This piece closes the magnetic circuit across the tops of three transformer limbs. We build 120 a year.

Take the centre limb's axis and the yoke's mid-height as zero. The outer limbs stand at ±625 mm. All limbs are built of flat packets. Counted outward from the middle plane, sheet widths and outer faces are 270 to 37, 250 to 63, 230 to 80, 215 to 89, 195 to 100, 175 to 109 and 135 to 122 mm, the same on both sides. Outer limbs end in 45° mitres, the centre limb in a 90° point reaching zero height. Successive pairs of sheets shift their joints by 5 mm, over five positions.

The winding voltage is 19.25 V a turn at 50 Hz. A copper earth strap, 40 × 0.5 mm, enters from above 109 mm behind the middle plane, at +125 mm along, and ends 10 mm above zero. The yoke is laced in by hand over finished coils, and works in hot oil.

The yoke must carry the limbs' flux with little loss, and go together sheet by sheet over the coils.

It is stacked from 0.3 mm grain-oriented sheet, sheared from slit coil. Each sheet is as deep as its limb sheet is wide, so the section stays about 534 cm² net and the flux density 19.25 / (4.44 × 50 × 0.0534) = 1.62 T.

This steel conducts flux best along its rolling direction. The 45° ends and the 90° notch therefore keep the flux along the sheet right up to each joint. The sheets shift sideways by up to 10 mm each way in 5 mm steps, so a gap in one pair of sheets is bridged by its neighbours. Tips that would stick out are cropped, which keeps the widest sheets to 1520 mm at most.

The outermost rear packet parts for the earth strap in a slit 41 mm wide and 0.5 mm thick. No sheet is drilled, so the section stays whole.

The model, in build123d:

```python
"""Top yoke. Its sheets part round the earth strap."""

from build123d import *

PITCH = 625  # between limbs
PACKETS = ((270, 37), (250, 63), (230, 80), (215, 89), (195, 100), (175, 109), (135, 122))  # sheet width, outer face
LAPS = range(-10, 11, 5)  # step-lap joints: how far each step's sheets are shifted
YOKE_Z, RISE = 165, 1290  # middle of the lower yoke; from there to the upper one
BEAM_H = 185
BEAM_Z = 55
UPPER_Z = BEAM_Z + RISE
TOP_Z = UPPER_Z + BEAM_H
EARTH_Y = -125
STRAP_W = 40
STRAP_T = 0.5
STRAP_DROP = 65
STRAP_X = PACKETS[-2][1]  # between the two outermost packets
ON = (Align.CENTER, Align.CENTER, Align.MIN)


def stack(sheet, wide=0, high=0):
    """Packets of laminations with cropped tips, so wide or high from joint to joint; sheet gives the outline for half a sheet's width and its lap."""
    widths = [width for width, _ in PACKETS[:0:-1] + PACKETS]
    faces = sorted(side * face for _, face in PACKETS for side in (-1, 1))
    with BuildPart() as p:
        steps = []
        for width, back, face in zip(widths, faces, faces[1:]):
            step = (face - back) / len(LAPS)  # the laps repeat every ten sheets, and are drawn once to a packet
            for k, lap in enumerate(LAPS):
                with BuildSketch(Plane.YZ.offset(back + k * step)):
                    Polygon(*sheet(width / 2, lap), align=None)
                    Rectangle(wide + width, high + width, mode=Mode.INTERSECT)
                steps.append(extrude(amount=step, mode=Mode.PRIVATE))
        add(steps)
    return p.part


def make_yoke():
    """Mitred at both ends, and notched for the centre limb."""
    def sheet(h, lap):
        return [(y - lap, z) for y, z in ((-PITCH - h, -h), (PITCH + h, -h), (PITCH - h, h), (h, h), (0, 0), (-h, h), (h - PITCH, h))]
    return stack(sheet, wide=2 * PITCH)


with BuildPart() as p:
    add(make_yoke(), rotation=(0, 180, 0))
    with Locations((-STRAP_X - STRAP_T / 2, -EARTH_Y, TOP_Z - STRAP_DROP - YOKE_Z - RISE)):
        Box(STRAP_T, STRAP_W + 1, STRAP_DROP, align=ON, mode=Mode.SUBTRACT)  # drawn as a slit

result = p.part
```
